The two fixed uprights of a stacker's mast need joining just above the pins that the mast hangs by. Their rear faces, the datum, are 50 mm wide and lie between 277 and 327 mm each side of the middle. Each pin carries 17.7 kN of weight, 48 mm outside the middle of the upright's web, and so bends the pair inward. A bracket that rises with the forks passes 15 mm behind the datum, 130 mm from the middle on the near side. The part also holds a pipe tee and a pipe clamp, each by two M6 screws 28 mm apart, 47 mm behind the datum, at 275 mm on the far side and 215 on the near. A cable tensioner with an M16 stem hangs 60 mm behind it, 173.5 mm out on the far side, and a cable guard is screwed on at 99 mm, 147 mm out. Yearly need: 150.

The uprights want to lean toward each other with 17.7 × 0.048 = 0.85 kN m. A flat plate behind them resists that and also gives the pipes and the cable a seat, so I cut it from 30 mm S355 and weld it to both rear faces.

Between the uprights its front edge steps back to 22 mm behind the datum, which leaves the passing bracket 7 mm. The rear edge is at 72 mm, so the plate is 50 mm deep there. The weakest place is at the clamp's two M6 holes, where 38 mm remain: 850,000 / (38 × 30² / 6) = 149 MPa, even if the tie takes the whole moment.

On the far side a tab 50 mm wide runs back to 99 mm, with a blind M6 thread in its end for the guard. Beside it the plate stays wide around the M16 hole. All the pipe screws go into tapped through holes.

The model, in build123d:

```python
"""Middle tie, in the truck's coordinates: the datum, the uprights' rear faces, lies at x = 178, and x runs to the rear.
The middle is y = 0, the far side +y, and z is the height over the floor."""

import math
from functools import cache
from build123d import *

OUTER_X = (34, 178)
OUTER_Y = (277, 327)
UPPER_TIE_Z = (1455, 1485)
MIDDLE_TIE_Z = (1020, 1050)
SHEAVE_X = 178
SHEAVE_R = 60
CHAIN_Y = 199
CHAIN_GROOVE = 33
PITCH = {3: 0.5, 4: 0.7, 5: 0.8, 6: 1, 8: 1.25, 10: 1.5, 12: 1.75, 16: 2, 20: 2.5}
WAYS = {"+X": (1, 0, 0), "-X": (-1, 0, 0), "+Y": (0, 1, 0), "-Y": (0, -1, 0), "+Z": (0, 0, 1), "-Z": (0, 0, -1)}
CUT = Mode.SUBTRACT


def outline(*corners):
    """A face through corners (u, v) or (u, v, radius)."""
    points, ends, edges = [Vector(*c[:2]) for c in corners], [], []
    for k, corner in enumerate(corners):
        p, radius = points[k], corner[2] if len(corner) > 2 else 0
        a, b = (points[k - 1] - p).normalized(), (points[(k + 1) % len(points)] - p).normalized()
        half = math.radians(a.get_angle(b)) / 2
        back = radius / math.tan(half) if radius else 0
        ends.append((p + a * back, radius and p + (a + b).normalized() * (radius / math.sin(half) - radius), p + b * back))
    for (start, middle, end), following in zip(ends, ends[1:] + ends[:1]):
        if middle:
            edges.append(Edge.make_three_point_arc(start, middle, end))
        if (following[0] - end).length > 1e-6:
            edges.append(Edge.make_line(end, following[0]))
    face = Face(Wire(edges))
    return face if face.normal_at().Z > 0 else -face


def mirrored(*corners, index=0):
    """The corners, and back again with that coordinate negated."""
    return [*corners, *[tuple(-v if k == index else v for k, v in enumerate(c)) for c in corners[::-1]]]


def grid(us, vs):
    return [(u, v) for u in us for v in vs]


def spots(way, level, points):
    """Places on the face at that level which looks that way; points give the two other coordinates."""
    k = "XYZ".index(way[1])
    return [Location(Plane((*p[:k], level, *p[k:]), (0, 1, 0) if k == 0 else (1, 0, 0), WAYS[way])) for p in points]


def within(frames, places):
    return [frame * place for frame in frames for place in places]


def raised(places, height):
    return within(places, [Pos(0, 0, height)])


def slab(axis, low, high, sketch, mode=Mode.ADD):
    """Extrudes a sketch along X (drawn in y, z), Y (x, z) or Z (x, y)."""
    plane = {"X": Plane.YZ.offset(low), "Y": Plane.XZ.offset(-low), "Z": Plane.XY.offset(low)}[axis]
    extrude(plane * sketch, high - low, dir=WAYS["+" + axis], mode=mode)


def drill(places, d, depth):
    with Locations(*places):
        Cylinder(d / 2, depth, align=(Align.CENTER, Align.CENTER, Align.MAX), mode=CUT)


def drill_blind(places, d, depth):
    """A hole that ends in the drill's point."""
    drill(places, d, depth)
    with Locations(*raised(places, -depth)):
        Cone(0, d / 2, 0.3 * d, align=(Align.CENTER, Align.CENTER, Align.MAX), mode=CUT)


def tap_blind(places, m, depth):
    drill(places, m, depth)
    drill_blind(places, round(m - PITCH[m], 1), depth + 3 * PITCH[m])


MIDDLE_TIE_X, TIE_REAR_X, GUARD_Y = (200, 250), 277, (122, 172)
PIPE_X = 225
TEE_Y, PIPE_CLAMP_Y = 275, -215
PIPE_SCREWS = grid((PIPE_X - 14, PIPE_X + 14), (PIPE_CLAMP_Y, TEE_Y))
ANCHORS_X = (SHEAVE_X - SHEAVE_R, SHEAVE_X + SHEAVE_R)
CABLE_Y = CHAIN_Y - CHAIN_GROOVE / 2 - 9
GUARD_SCREWS = grid((sum(GUARD_Y) / 2,), (sum(MIDDLE_TIE_Z) / 2, sum(UPPER_TIE_Z) / 2))
TENSIONER_AT = [(ANCHORS_X[1], CABLE_Y)]


@cache
def make_middle_tie():
    front, rear = MIDDLE_TIE_X
    with BuildPart() as part:
        slab("Z", *MIDDLE_TIE_Z, outline(*mirrored((front, 255, 10), (OUTER_X[1], OUTER_Y[0]), (OUTER_X[1], OUTER_Y[1]), (rear, OUTER_Y[1]), index=1)))
        slab("Z", *MIDDLE_TIE_Z, outline((rear, GUARD_Y[0]), (TIE_REAR_X, GUARD_Y[0]), (TIE_REAR_X, GUARD_Y[1]), (rear, GUARD_Y[1] + 27)))
        drill(spots("+Z", MIDDLE_TIE_Z[1], PIPE_SCREWS), 6, 30)
        tap_blind(spots("+X", TIE_REAR_X, GUARD_SCREWS[:1]), 6, 12)
        drill(spots("+Z", MIDDLE_TIE_Z[1], TENSIONER_AT), 16, 30)
    return part.part


result = make_middle_tie()
```
